- Foot lever that locks both wheels of a small caster and stays where it is put.
- Datum: pivot axis on the caster's middle plane; x away from the wheels' axle, y up. Axle at (−15.6, −9); floor at y = −28.
- Pivot: 3 mm pin with 3.08 mm centre ridges, turning in cheeks 5.5 mm apart.
- Wheels: inner faces 7 mm either side. Eight ribs in each stand nearly flush with that face from about 12 to 17 mm radius, and lie 4.5 mm deep nearer the axle.
- Body: axle hub of 5 mm radius; hood of 23 mm radius about the axle, with a window for the lever in line with the gap between the cheeks; flat stop 3.1 mm above the pivot, rising 19.7° toward the axle; rounded 60° catch reaching 7.8 mm from the pivot, 20° axle-side of straight down.
- Shoe force: 40 N at most to work it; 100 N must do no harm.
- 70 °C; 200,000 a year.

Locking between ribs needs no lasting force, so the lever only has to stay put. Acetal is springy enough to mould the detent in one piece with it. Every feature is drawn along the pivot, so the mould parts on the middle plane.

A 13 mm arm carries stubs 20 mm over their ends, reaching 3 mm into each wheel. Locked, they stand 13.8 mm from the axle, among the tall ribs. A 24 degree swing brings them to 8.4 mm, where the ribs are low. The stubs are pointed to slip past a rib.

Under the arm, a leaf 12 mm wide carries a tooth with 32 degree flanks, which must spring nearly 1 mm to pass the catch either way. The pedal is 11 mm wide and ribbed. Its gusset runs on as a prop, 0.5 mm off the axle hub when locked, to catch a heavy foot. The 2.95 mm hole grips the pin's ridges.

CAD program (CadQuery, mm):

```python
"""Brake lever. Origin on the pivot, the stub at -x; one half is drawn from the parting and mirrored.

x runs along the arm: with the lever locked, +x dips 19.7 degrees below the brief's level x.
"""

from math import acos, atan2, cos, degrees, radians, sin
import cadquery as cq

draft, least_draft, wall = 1, 0.55, 2
hub_r = 5
lever_width = 5
pedal_width, pedal_t, pedal_end_r, pedal_rib_r, pedal_ribs = 11, 2.5, 1.8, 0.5, 5
pedal_line = [(24.4, 6.4), (26.3, 1.6), (26.8, -3.6)]
back_r, back_angles = 23.4, (22, 42)
toe = [(25.5, 4.5), (27, 6.2), (26.2, 9)]  # the block over the pedal
pivot_r, pivot_angle, swing = 18, 30, 24
pivot_seat_d = 2.95
barrel_r = 3.4
cheek_width = 10
arm_length, lock_r, stub_r, stub_point, stub_span, gusset_t = 13, 13.8, 1.9, 3.1, 20, 3.4
prop_line, prop_root_r, prop_gap = [(17, -2.8), (4, 0.6), (3.5, -3), (14, -5.8)], 2.5, 0.5
leaf_width, leaf_tip_t, leaf_root_r, leaf_knee, shoulder_x = 12, 1.5, 0.9, (-10.5, -5.6), -9
catch_reach = 7.8
tooth_h, tooth_flank, tooth_flank_length = 1, 32, 2.4


def polar(r, angle, about=(0, 0)):
    return (about[0] + r * cos(radians(angle)), about[1] + r * sin(radians(angle)))


def arc_slot(workplane, centre, r, start, end, width):
    """A slot with round ends along an arc."""
    mid, outer, inner = (start + end) / 2, r + width / 2, r - width / 2
    return (
        workplane.moveTo(*polar(outer, start, centre))
        .threePointArc(polar(outer, mid, centre), polar(outer, end, centre))
        .threePointArc(polar(width / 2, end + 90, polar(r, end, centre)), polar(inner, end, centre))
        .threePointArc(polar(inner, mid, centre), polar(inner, start, centre))
        .threePointArc(polar(width / 2, start - 90, polar(r, start, centre)), polar(outer, start, centre))
        .close()
    )


near = cq.selectors.NearestToPointSelector

pivot = polar(pivot_r, pivot_angle)
arm_angle = pivot_angle + 180 - degrees(acos((pivot_r**2 + arm_length**2 - lock_r**2) / (2 * pivot_r * arm_length)))
tooth_angle = 270 - swing / 2  # the leaf's tooth crosses the catch under the pivot at half travel

# the body's frame, seen from the locked lever
on_body = cq.Plane(
    origin=(*polar(pivot_r, pivot_angle - arm_angle), 0),
    xDir=(*polar(1, 180 - arm_angle), 0),
    normal=(0, 0, 1),
)

# the locking stub, pointed to slip past the wheels' ribs
stub, nose_r = (-arm_length, 0), 0.3
flank = degrees(acos(stub_r / stub_point))
nose_centre = polar(stub_point - nose_r * stub_point / stub_r, 85, stub)
nose = (
    cq.Workplane("XY")
    .moveTo(*polar(stub_r, 85 + flank, stub))
    .threePointArc(polar(stub_r, 265, stub), polar(stub_r, 85 - flank, stub))
    .lineTo(*polar(nose_r, 85 - flank, nose_centre))
    .threePointArc(polar(nose_r, 85, nose_centre), polar(nose_r, 85 + flank, nose_centre))
    .close()
    .extrude(stub_span / 2, taper=least_draft)
)

# the detent's spring; the flanks of its tooth lead over the catch both ways
crest, root, heel_x = polar(catch_reach - tooth_h, tooth_angle), (-arm_length - 1.4, 0.4), -arm_length - stub_r - 0.1
foot, tip = (polar(tooth_flank_length, tooth_angle + way * (90 - tooth_flank), crest) for way in (-1, 1))
leaf_points = [
    (heel_x, 1), (heel_x, -3.2), leaf_knee,
    polar(leaf_tip_t, tooth_angle - 15, foot), polar(leaf_tip_t - 0.3, tooth_angle, tip),
    tip, crest, foot, root,
    (shoulder_x, -1.2), (shoulder_x, 0.6), (1 - arm_length, stub_point), (-arm_length - 0.3, stub_point),
]
leaf_profile = cq.Sketch().face(cq.Wire.makePolygon([cq.Vector(*p) for p in leaf_points], close=True))
for corner, r in ((root, leaf_root_r), (foot, 1.2), (crest, 0.3)):
    leaf_profile = leaf_profile.reset().vertices(near((*corner, 0))).fillet(r)
# released, its back lies on the hub
leaf_profile = (
    leaf_profile.reset()
    .push([polar(pivot_r, pivot_angle - arm_angle - swing)])
    .circle(hub_r, mode="s")
    .reset()
)
leaf = cq.Workplane("XY").placeSketch(leaf_profile).extrude(leaf_width / 2, taper=least_draft)

# the back, which lies nearly flush in the window, and the toe
back_start, back_end = (polar(back_r, angle) for angle in back_angles)
head_profile = (
    cq.Sketch()
    .arc((0, 0), back_r, back_angles[0], back_angles[1] - back_angles[0])
    .segment(polar(pivot_r + 1, back_angles[1] - 3))
    .segment(polar(barrel_r - 0.4, -100, pivot))
    .segment(toe[0])
    .segment(toe[1])
    .segment(toe[2])
    .close()
    .assemble()
    .reset()
    .vertices(near((*back_end, 0)))
    .fillet(1.2)
    .reset()
    .vertices(near((*back_start, 0)) + near((*toe[1], 0)) + near((*toe[2], 0)))
    .fillet(0.6)
    .reset()
)
head = cq.Workplane(on_body).placeSketch(head_profile).extrude(lever_width / 2)

# barrel and arm
arm = (
    cq.Workplane("XY")
    .circle(barrel_r)
    .extrude(lever_width / 2)
    .polyline([(0, stub_point), (-arm_length, stub_point), (-arm_length, -0.3), (-1, 0.2 - barrel_r)])
    .close()
    .extrude(lever_width / 2)
)

# behind the pedal; it runs on under the leaf, and props the trodden pedal on the body's hub
gusset_points = [polar(barrel_r - 0.1, -100, pivot), *prop_line, *pedal_line[::-1]]
gusset_profile = (
    cq.Sketch()
    .face(cq.Wire.makePolygon([cq.Vector(*p) for p in gusset_points], close=True))
    .reset()
    .vertices(near((*prop_line[0], 0)))
    .fillet(prop_root_r)
    .reset()
    .circle(hub_r + prop_gap, mode="s")
    .reset()
)
gusset = cq.Workplane(on_body).placeSketch(gusset_profile).extrude(gusset_t / 2)

# pedal, with its rounded end and its ribs
pedal_arc = cq.Edge.makeThreePointArc(*(cq.Vector(*p) for p in pedal_line))
pedal_r, pedal_centre = pedal_arc.radius(), pedal_arc.arcCenter().toTuple()[:2]
pedal_top, pedal_bottom = (
    degrees(atan2(y - pedal_centre[1], x - pedal_centre[0])) for x, y in (pedal_line[0], pedal_line[-1])
)
pedal = arc_slot(cq.Workplane(on_body), pedal_centre, pedal_r, pedal_bottom, pedal_top, pedal_t).extrude(
    pedal_width / 2, taper=draft
)
ribs = [
    polar(pedal_r + pedal_t / 2 - 0.1, pedal_top + u * (pedal_bottom - pedal_top), pedal_centre)
    for u in (0.25 + 0.14 * k for k in range(pedal_ribs))
]
for places, r in (([pedal_line[-1]], pedal_end_r), (ribs, pedal_rib_r)):
    pedal = pedal.union(
        cq.Workplane(on_body).pushPoints(places).circle(r).extrude(pedal_width / 2, taper=draft)
    )

# coring of the head
coring = arc_slot(cq.Workplane("XY").workplane(offset=wall / 2), (0, 0), barrel_r, 0, 80, 1.6).extrude(lever_width)
pivot_seat = cq.Workplane("XY").circle(pivot_seat_d / 2).extrude(cheek_width / 2, both=True)

lever = (
    head.union(arm)
    .union(leaf)
    .union(nose)
    .union(gusset)
    .union(pedal)
    .cut(coring)
    .cut(pivot_seat)
    .mirror("XY", union=True)
)

result = lever
```
